A control cabinet's door opening needs a frame behind it, for the hinges and the dust seal. The datum is the opening's lower corner on the hinge side; depths are from the wall's outer face.

The opening is 692 wide and 859 high. Its top is level for 290, then falls at 20° to 713 at the far side. The wall is 1.5 mm sheet, and the frame is welded to its back.

The door is flush with the wall, with 4 mm of gap all round. It turns on two 6 mm shoulder screws, 14 from the hinge side and 10 deep, with 9.8 mm spacers between door and frame. A foam strip, 10 wide, follows the opening's edge inward. The latch's tongue turns behind a plane 30.5 deep, and its tip stops 4 short of the opening's edge.

Keep within 40 mm behind the wall. The cabinet must hold IP54. Yearly need: 300.

Hinges need a face square to the wall, while seal and latch need one parallel to it. A folded pan gives both from one blank, so I laser-cut 1.5 mm DC01, fold its five edges and weld the corners so that dust can't pass. Flanges no longer than their bends would stand 2.5 to 3.5 mm apart at the corners, too far for a sound seam in 1.5 mm sheet. So each end runs on above its bend, by 2.3 mm at the three square corners, 1.9 mm at the far upper one and 1.1 mm at the knee, and gaps of 0.3 to 0.4 mm are left to weld. The notch that stays at each corner's bends, about 3 mm across, is filled with a drop of weld.

The flanges are 29 mm deep. With the 1.5 mm wall that puts the back of the web at 30.5 mm, where the latch's tongue turns. Their outer faces lie 7.5 mm outside the opening, so the inner faces are 6 mm outside. With the door's 4 mm gap that makes 10 mm for each 9.8 mm spacer, and the door has a little end play.

The web reaches 18 mm inside the opening. The foam covers 10 mm of that, and the tongue overlaps the web by 14 mm. The upper and lower flanges each have a 6.3 mm hole, so the 6 mm shoulders turn freely in them. But these holes lie outside the foam, with 0.15 mm of play round each shoulder: left open, they would let water that gathers on the lower flange run through into the cabinet, and IP54 would be lost. So once the door hangs, a closed rubber cap, 12 mm wide inside, 7 mm deep and 1 mm thick, is glued all round to the flange over each screw's 10 mm head, on the cabinet's side. It stays 1.5 mm clear of the wall's back, which leaves room for the frame's weld.

CAD program (build123d, mm):

```python
"""Door frame."""

import math
from functools import cache
from build123d import *

CAB_SLOPE = 20
SHEET, BEND_R = 1.5, 1.5
SLOPE = math.tan(math.radians(CAB_SLOPE))
DOOR_X = (110, 802)
DOOR_LOW = 276
DOOR_TOP = 1135
DOOR_KNEE = 400
DOOR_GAP = 4
FRAME_OUT, FRAME_IN, FRAME_DEPTH, PIVOT = 7.5, 18, 29, 10
PIVOT_X = DOOR_X[0] + DOOR_GAP + PIVOT
FRAME_PIVOT_HOLE = 6.3


def door_outline(grow):
    """The door opening's five corners (x, y), moved out by grow."""
    x0, x1, half = DOOR_X[0] - grow, DOOR_X[1] + grow, math.tan(math.radians(CAB_SLOPE / 2))
    knee, top = DOOR_KNEE + grow * half, DOOR_TOP + grow
    return [(x0, DOOR_LOW - grow), (x1, DOOR_LOW - grow), (x1, top - (x1 - knee) * SLOPE), (knee, top), (x0, top)]


DOWN = (Align.CENTER, Align.CENTER, Align.MAX)
CUT = Mode.SUBTRACT


def holes(plane, points, d, depth):
    with Locations(*[plane.location * Pos(x, y) for x, y in points]):
        Cylinder(d / 2, depth, align=DOWN, mode=CUT)


def outline(*points, plane=Plane.XZ):
    with BuildSketch(plane) as sketch:
        with BuildLine():
            Polyline(*points, close=True)
        make_face()
    return sketch.sketch


def plate(points, thickness):
    extrude(outline(*points, plane=Plane.XY), thickness, dir=(0, 0, 1))


RELIEF = 1  # at the corners of a folded pan
SEAM = 0.2  # from each flange's end to where the inner faces would meet


def pan_edges(grow, short):
    """Each edge of that outline, cut short at both ends: its start, its direction, its outward normal and its length."""
    corners = [Vector(*p) for p in door_outline(grow)]
    for a, b in zip(corners, corners[1:] + corners[:1]):
        along = (b - a).normalized()
        yield a + along * short, along, Vector(along.Y, -along.X), (b - a).length - 2 * short


def pan(grow, depth):
    """A five-sided web on z = 0 with its edges folded up."""
    plate(door_outline(grow - BEND_R - SHEET), SHEET)
    outer = BEND_R + SHEET
    for start, along, out, length in pan_edges(grow - BEND_R - SHEET, RELIEF):
        with BuildSketch(Plane(start, x_dir=out, z_dir=-along)) as flange:
            with BuildLine():
                RadiusArc((0, 0), (outer, outer), -outer)
                Polyline((outer, outer), (outer, depth), (BEND_R, depth), (BEND_R, outer))
                RadiusArc((BEND_R, outer), (0, SHEET), BEND_R)
                Line((0, SHEET), (0, 0))
            make_face()
        extrude(flange.sketch, length, dir=along)
    for start, along, out, length in pan_edges(grow - SHEET, SEAM):  # above the bends the ends run on until they nearly meet
        upright = outline((0, outer), (SHEET, outer), (SHEET, depth), (0, depth), plane=Plane(start, x_dir=out, z_dir=-along))
        extrude(upright, length, dir=along)


def pivot_planes(grow, z):
    return [Plane((PIVOT_X, y, z), z_dir=(0, way, 0)) for y, way in ((DOOR_TOP + grow, 1), (DOOR_LOW - grow, -1))]


def pivot_holes(grow, z, d):
    for plane in pivot_planes(grow, z):
        holes(plane, [(0, 0)], d, SHEET)


@cache
def make_door_frame():
    """Welded behind the opening and at its corners; it carries the pivots and the seal.

    The opening's lower corner on the hinge side is at x = 110, y = 276. The web's back lies on z = 0, 30.5 deep, and z runs toward the wall.
    """
    with BuildPart() as frame:
        pan(FRAME_OUT, FRAME_DEPTH)
        extrude(outline(*door_outline(-FRAME_IN), plane=Plane.XY), SHEET, dir=(0, 0, 1), mode=CUT)
        pivot_holes(FRAME_OUT, FRAME_DEPTH + SHEET - PIVOT, FRAME_PIVOT_HOLE)  # rubber caps shut them on the cabinet's side once the door hangs
    return frame.part


result = make_door_frame()
```
